Two propeller blades pivot between a hub and a bar above it. The bar is yours; we need 1,200 a year.

Measure from the rotor's axis, with z = 0 at the bar's underside. The hub offers a flat pedestal there, 43.4 mm long and 22 mm wide. At 36 mm to each side a steel bush, 8 mm across, also ends at z = 0. An M5 screw goes down through the bar and each bush into the hub. Two of the four M3 screws that hold the hub to the motor lie under the bar. Their heads, 5.5 mm across and 3 mm high, stand on the pedestal 15.5 mm either side of the axis, in line with the pivots, and should stay reachable with the bar fitted.

At top speed each blade pulls outward with 4.4 kN, and the bar takes half. Lift presses a 22 mm washer on each blade against the underside. Nothing should stand up where it could catch a sleeve. It works in spray and sun.

The blades' pulls oppose each other, so the bar is mainly a tie between two pivots, loaded with 2.2 kN. A flat strip does that. I mill it from 6061, 5 mm thick, and anodise it.

It is 22 mm wide with round ends centred on the pivots, 94 mm long in all, so it covers the full face of each blade's washer.

The pivot holes are 5.3 mm and countersunk at 90 degrees to 11.2 mm, which puts the M5 heads flush. That is the weakest section: about 75 mm² remains, so 2.2 kN gives 29 MPa.

Two 6 mm holes lie over the M3 heads. The heads sit inside the bar's thickness, 2 mm below its top, and a key reaches them. The hub, bar and blades therefore come off the motor as one unit. A third 6 mm hole is on the axis.

CAD program (FreeCAD, mm):

```python
"""Hub bar."""

import math

import FreeCAD as App
import Part
from FreeCAD import Vector

PIVOT_R = 36
HUB_SCREW_R = 15.5
HUB_EYE = 6
BAR_W, BAR_T = 22, 5


def on_circle(radius, angles):
    return [(radius * math.cos(math.radians(a)), radius * math.sin(math.radians(a))) for a in angles]


HUB_SCREWS = on_circle(HUB_SCREW_R, (0, 180, 90, 270))
PIVOTS = [(-PIVOT_R, 0), (PIVOT_R, 0)]


def bar_outline():
    r = BAR_W / 2
    top_left, top_right = Vector(-PIVOT_R, r, 0), Vector(PIVOT_R, r, 0)
    bottom_left, bottom_right = Vector(-PIVOT_R, -r, 0), Vector(PIVOT_R, -r, 0)
    edges = [
        Part.LineSegment(bottom_left, bottom_right).toShape(),
        Part.Arc(bottom_right, Vector(PIVOT_R + r, 0, 0), top_right).toShape(),
        Part.LineSegment(top_right, top_left).toShape(),
        Part.Arc(top_left, Vector(-PIVOT_R - r, 0, 0), bottom_left).toShape(),
    ]
    return Part.Face(Part.Wire(edges))


PIVOT_HOLE, PIVOT_SINK = 5.3, 11.2
SINK_ANGLE = 90

bar = bar_outline().extrude(Vector(0, 0, BAR_T))

for x, y in [(0, 0)] + HUB_SCREWS[:2]:
    bar = bar.cut(Part.makeCylinder(HUB_EYE / 2, BAR_T + 2, Vector(x, y, -1)))

# countersunk from the top face, the cone running to its tip inside the hole
sink_depth = PIVOT_SINK / 2 / math.tan(math.radians(SINK_ANGLE / 2))
for x, y in PIVOTS:
    bar = bar.cut(Part.makeCylinder(PIVOT_HOLE / 2, BAR_T + 2, Vector(x, y, -1)))
    bar = bar.cut(Part.makeCone(PIVOT_SINK / 2, 0, sink_depth, Vector(x, y, BAR_T), Vector(0, 0, -1)))

result = bar
Part.show(result)
```
